- An upright that hangs an electric gripper under a robot's mounting plate. Datum: the middle of its top face, which meets the plate; z points up and y runs across.
- Plate: three M4 × 16 screws come down at y = −10, 0 and 10 and enter by 9.5 mm. Two 3 mm dowels at y = ±16 locate it.
- Gripper: a flat pad, 34 mm wide and 44 mm high, centred at z = −53. It has M4 threads 9 mm deep at y = ±12, z = −38 and −68, and 4 mm dowel holes on the centre line at the same heights.
- The gripper is screwed on last, from the side away from it.
- Worst load: 5 kg at the finger tips, 179 mm below the top face, with the arm held level. This bends the piece about its thin side.
- Dry indoor use, some coolant mist.
- 1,500 pieces a year.

Bending about the thin side decides the thickness. The moment at the top is 5 × 9.81 × 0.179 = 8.8 N m. The weakest section runs through the three threads and two dowel holes, where 22 mm of the 40 mm width is left. At 9 mm thick it sees 8,800 / (22 × 9² / 6) = 30 N/mm², far below what 6061-T6 bears. The three screws, at about 4 kN each, keep the faces shut up to 3 × 4 × 9 / 6 = 18 N m.

Nine millimetres also gives an M4 thread 2.5 mm of metal on each side. The threads are 11 mm deep for screws that enter 9.5 mm.

The cheek is 77 mm long, so it backs the whole gripper pad and passes it by 2 mm. The gripper's screw heads are sunk 4.5 mm in the outer face, and M4 × 12 screws then enter the gripper by 7.5 mm.

Dowels locate both joints, so a changed gripper returns to its place. It is a plain block, milled from bar, tumbled and anodised.

The part in FreeCAD (millimetres):

```python
"""Gripper cheek."""

import FreeCAD as App
import Part
from FreeCAD import Vector

PITCH = {2: 0.4, 2.5: 0.45, 3: 0.5, 4: 0.7, 5: 0.8, 6: 1, 8: 1.25, 10: 1.5, 12: 1, 16: 1.5, 20: 1.5}  # fine from M12 on
CLEAR = {2: 2.4, 2.5: 2.9, 3: 3.4, 4: 4.5, 5: 5.5, 6: 6.6, 8: 9, 10: 11}


class Holes:
    """Like holes in one face. kind: drill, tap or ream. head and sink: a counterbore; head alone: a countersink."""

    def __init__(self, spots, d, depth, kind="drill", head=0, sink=0):
        self.spots = spots
        self.d = d
        self.depth = depth
        self.kind = kind
        self.head = head
        self.sink = sink


CHEEK_T, CHEEK_W, CHEEK_H = 9, 40, 77
CHEEK_TAPS = Holes([(0, -10), (0, 0), (0, 10)], 4, 11, "tap")
CHEEK_HOLES = Holes([(y, z) for y in (-12, 12) for z in (-38, -68)], CLEAR[4], CHEEK_T, head=8, sink=4.5)
CHEEK_DOWELS = Holes([(0, -16), (0, 16)], 3, 4, "ream")  # to the plate
BODY_DOWELS = Holes([(0, -38), (0, -68)], 4, 5, "ream")  # to the gripper
DOWN = Vector(0, 0, -1)


def drill(part, face, *sets):
    """Cuts holes into the part from one face."""
    for h in sets:
        for x, y in h.spots:
            spot = Vector(x, y, 0)
            tools = [Part.makeCylinder(h.d / 2, h.depth, spot, DOWN)]
            if h.kind == "tap":
                tools.append(Part.makeCylinder((h.d - PITCH[h.d]) / 2, h.depth + 2 * PITCH[h.d], spot, DOWN))
            if h.sink:
                tools.append(Part.makeCylinder(h.head / 2, h.sink, spot, DOWN))
            elif mouth := h.head or (h.d + 0.6) * (h.kind == "ream"):
                tools.append(Part.makeCone(mouth / 2, h.d / 4, mouth / 2 - h.d / 4, spot, DOWN))
            for tool in tools:
                part = part.cut(tool.transformed(face.toMatrix()))
    return part


CHEEK_TOP = App.Placement()
CHEEK_FACE = App.Placement(
    Vector(CHEEK_T / 2, 0, 0), App.Rotation(Vector(0, 1, 0), Vector(0, 0, 1), Vector(1, 0, 0), "ZXY")
)
CHEEK_BACK = App.Placement(
    Vector(-CHEEK_T / 2, 0, 0), App.Rotation(Vector(0, -1, 0), Vector(0, 0, 1), Vector(-1, 0, 0), "ZXY")
)

cheek = Part.makeBox(CHEEK_T, CHEEK_W, CHEEK_H, Vector(-CHEEK_T / 2, -CHEEK_W / 2, -CHEEK_H))
cheek = drill(cheek, CHEEK_TOP, CHEEK_TAPS, CHEEK_DOWELS)
cheek = drill(cheek, CHEEK_FACE, CHEEK_HOLES)
cheek = drill(cheek, CHEEK_BACK, BODY_DOWELS)

result = cheek
Part.show(result)
```
